In a robot's welding torch, a touchable clamping nut presses the live neck onto its contact, and an insulating piece must pass on the force but not the 40 V. The neck carries a brass collar 29 mm across and 8 mm long, whose front face is the datum; ahead of it the live brass is 26 mm across for 27 mm. The nut's bore is 32.7 mm up to an inner step 4 mm ahead of the datum, then 29.2 mm up to its end at 26 mm. Tightened with 20 N m on an M36 thread, it presses with about 3 kN. The torch runs at 350 A and grows warm, and yearly demand is 1,500.

The nut pushes on a ring wider than the collar, so the force crosses the insulator in shear. Its shoulder is 4 mm thick: 3,000 N / (π × 29 × 4 mm²) = 8 MPa. With the edges of both pieces chamfered by 0.3 mm, the nut's step presses on it with about 30 MPa. The collar, chamfered alike, bears on a narrower ring, 26.8 to 28.4 mm across, and presses hardest: 3,000 N / 69 mm² = 43 MPa.

Phenolic laminate carries the shear and both pressures, and it doesn't soften or creep near the warm neck as a thermoplastic would. It is turned from bar or tube; a mould isn't worth it for 1,500.

The thin sleeves round collar and neck, 1.6 and 1.4 mm, fill the room between brass and nut with a sliding fit. In front the piece runs on 4 mm past the nut and 3 mm past the live brass. Together with the wall, that makes a surface path of about 8 mm where spatter can settle. At the sheltered rear end it stops flush with the collar.

The part in build123d (millimetres):

```python
"""Neck insulator. The nut presses the neck onto its contact through it.

The front is toward +Z, and the datum, the collar's front face, lies at z = 186.
"""

import math
from typing import NamedTuple
from build123d import *

X = Vector(1, 0, 0)
Y = Vector(0, 1, 0)


def facing(origin, way, turn=0):
    """A place whose Z points along way."""
    return Plane(origin, Y if abs(Vector(way).X) > 0.9 else X, way).location * Rot(0, 0, turn)


def polar(radius, angle, centre=(0, 0)):
    return centre[0] + radius * math.cos(math.radians(angle)), centre[1] + radius * math.sin(math.radians(angle))


def box(u0, u1, v0, v1):
    return [(u0, v0), (u1, v0), (u1, v1), (u0, v1)]


STOCK = 3  # on the machined faces of castings
LEAD_IN = 0.5
MARK = 0.8  # depth of the lines that the zeros are set by
RECESSES = {1: (1.4, 0.75), 1.5: (2.1, 1.15), 1.8: (2.4, 1.35), 2: (2.7, 1.5)}  # O-ring cord: width and depth, for a squeeze of 25%


class Seat(NamedTuple):
    """A round seat below at. opening: the hole that is there before it is cut. root: the radius round its floor."""
    at: tuple
    way: Vector
    d: float
    depth: float
    opening: float = 0
    lead: float = LEAD_IN
    above: float = 0
    root: float = 0


class Round(tuple):
    """A corner (diameter, z) of a turned section that takes a radius."""

    def __new__(cls, d, z, radius):
        corner = super().__new__(cls, (d, z))
        corner.radius = radius
        return corner


class Flat(NamedTuple):
    """A machined face: all goes that stands over the plane, toward way, within u0, u1, v0, v1."""
    plane: Plane
    way: Vector
    limits: tuple
    above: float = STOCK + 1
    corner: float = 0  # a pocket has round corners


class Groove(NamedTuple):
    """An O-ring groove in a face that looks toward way; its middle runs round circles (u, v, radius)."""
    plane: Plane
    way: Vector
    wheels: list
    cord: float = 1.8


class Scribe(NamedTuple):
    """A V-shaped zero line in a face that looks toward way."""
    start: Vector
    end: Vector
    way: Vector


def steps(start, *lengths):
    """(diameter, where it ends) for each step of a shaft or a bore."""
    points = []
    for d, end in lengths:
        points += [(d, start), (d, end)]
        start = end
    return points


def section_of(outside, inside=None):
    return outside + (inside or [(0, outside[0][1]), (0, outside[-1][1])])[::-1]


NECK_INSULATOR = section_of(steps(178, (32.5, 190), (29, 216)), steps(178, (29.2, 186), (26.2, 216)))


def rounded(corners, radius=0):
    """A polygon with round corners; a third number gives a corner a radius of its own."""
    with BuildSketch() as outline:
        Polygon(*[corner[:2] for corner in corners], align=None)
        for corner in corners:
            if r := corner[2] if len(corner) > 2 else radius:
                fillet(outline.vertices().sort_by_distance((*corner[:2], 0))[0], r)
    return outline.sketch


def belt(wheels):
    """The outline of tangents round circles (u, v, radius), anticlockwise; a negative radius is a hollow."""
    normals = []
    for (u0, v0, r0), (u1, v1, r1) in zip(wheels, wheels[1:] + wheels[:1]):
        normals.append(math.degrees(math.atan2(v1 - v0, u1 - u0) - math.acos((r0 - r1) / math.hypot(u1 - u0, v1 - v0))))
    with BuildSketch() as outline:
        with BuildLine():
            for k, (wheel, following) in enumerate(zip(wheels, wheels[1:] + wheels[:1])):
                wrap = (normals[k] - normals[k - 1]) % math.copysign(360, wheel[2])
                ThreePointArc(*[polar(wheel[2], normals[k - 1] + wrap * part, wheel) for part in (0, 0.5, 1)])
                Line(polar(wheel[2], normals[k], wheel), polar(following[2], normals[k], following))
        make_face()
    return outline.sketch


def disc(diameter, centre=(0, 0)):
    with BuildSketch() as outline:
        with Locations(centre):
            Circle(diameter / 2)
    return outline.sketch


def loop(wheels, grow=0):
    wheels = [(u, v, r + grow) for u, v, r in wheels]
    return belt(wheels) if len(wheels) > 1 else disc(2 * wheels[0][2], wheels[0][:2])


def pad(plane, outline, length, draft=0, edge=0):
    """The outline extruded from the plane (backward, if the length is negative), with draft, and a radius on its far edge."""
    way = math.copysign(1, length)
    with BuildPart() as solid:
        with BuildSketch():
            add(outline if way > 0 else outline.mirror(Plane.XZ))
        extrude(amount=abs(length), taper=draft)
        if edge:
            fillet(solid.faces().sort_by(Axis.Z)[-1].edges(), edge)
    return Plane(plane.origin, plane.x_dir, plane.z_dir * way) * solid.part


def broken(section, size=0.3):
    """The section with a lead-in chamfer on each square outside corner."""
    points = []
    for before, here, after in zip(section[-1:] + section, section, section[1:] + section[:1]):
        a, b = (Vector((p[0] - here[0]) / 2, p[1] - here[1]) for p in (before, after))
        if size and not isinstance(here, Round) and here[0] > 3 and abs(a.dot(b)) < 1e-6 and a.cross(b).Z < 0 and min(a.length, b.length) > 2.5 * size:
            points += [(here[0] + 2 * size * v.X / v.length, here[1] + size * v.Y / v.length) for v in (a, b)]
        else:
            points.append(here)
    return points


def turned(section, lead=0.3):
    with BuildPart() as solid:
        with BuildSketch(Plane.XZ):
            add(rounded([(corner[0] / 2, corner[1], getattr(corner, "radius", 0)) for corner in broken(section, lead)]))
        revolve(axis=Axis.Z)
    return solid.part


def cutters(feature):
    """The room that a machined feature takes."""
    if isinstance(feature, Flat):
        return [pad(feature.plane, rounded(box(*feature.limits), feature.corner), feature.above * feature.way.dot(feature.plane.z_dir))]
    if isinstance(feature, Groove):
        width, depth = RECESSES[feature.cord]
        return [pad(feature.plane, loop(feature.wheels, width / 2) - loop(feature.wheels, -width / 2), -depth * feature.way.dot(feature.plane.z_dir))]
    if isinstance(feature, Scribe):
        line = feature.end - feature.start
        return [pad(Plane(feature.start, line, feature.way), belt([(0, 0, MARK + 0.02), (line.length, 0, MARK + 0.02)]), -MARK, 45)]
    if isinstance(feature, Seat):
        mouth = feature.d + 2 * feature.lead
        wall = [Round(feature.d, -feature.depth, feature.root)] + ([(feature.d, -feature.lead), (mouth, 0)] if feature.lead else []) + [(mouth, feature.above + 0.01)]
        return [facing(feature.at, feature.way) * turned(section_of(wall), 0)]
    d, depth = feature.drilled
    size, _, length = feature.thread or (feature.d, 0, feature.depth)
    wall = steps(-depth, (d, -length), (size, feature.above)) if size > d else steps(-depth, (d, feature.above))
    hole = turned([(0, -depth - (0 if feature.kind == "flat" else 0.3 * d)), *wall, (0, feature.above)], 0)
    return [facing(spot, feature.way) * hole for spot in feature.spots]


def machine(*features):
    """Faces one by one, then all seats and holes."""
    for face in [feature for feature in features if isinstance(feature, Flat)]:
        add(cutters(face), mode=Mode.SUBTRACT)
    add([cutter for feature in features if not isinstance(feature, Flat) for cutter in cutters(feature)], mode=Mode.SUBTRACT)


def turned_piece(section, *features):
    with BuildPart() as piece:
        add(turned(section))
        if features:
            machine(*features)
    return piece.part


result = turned_piece(NECK_INSULATOR)
```
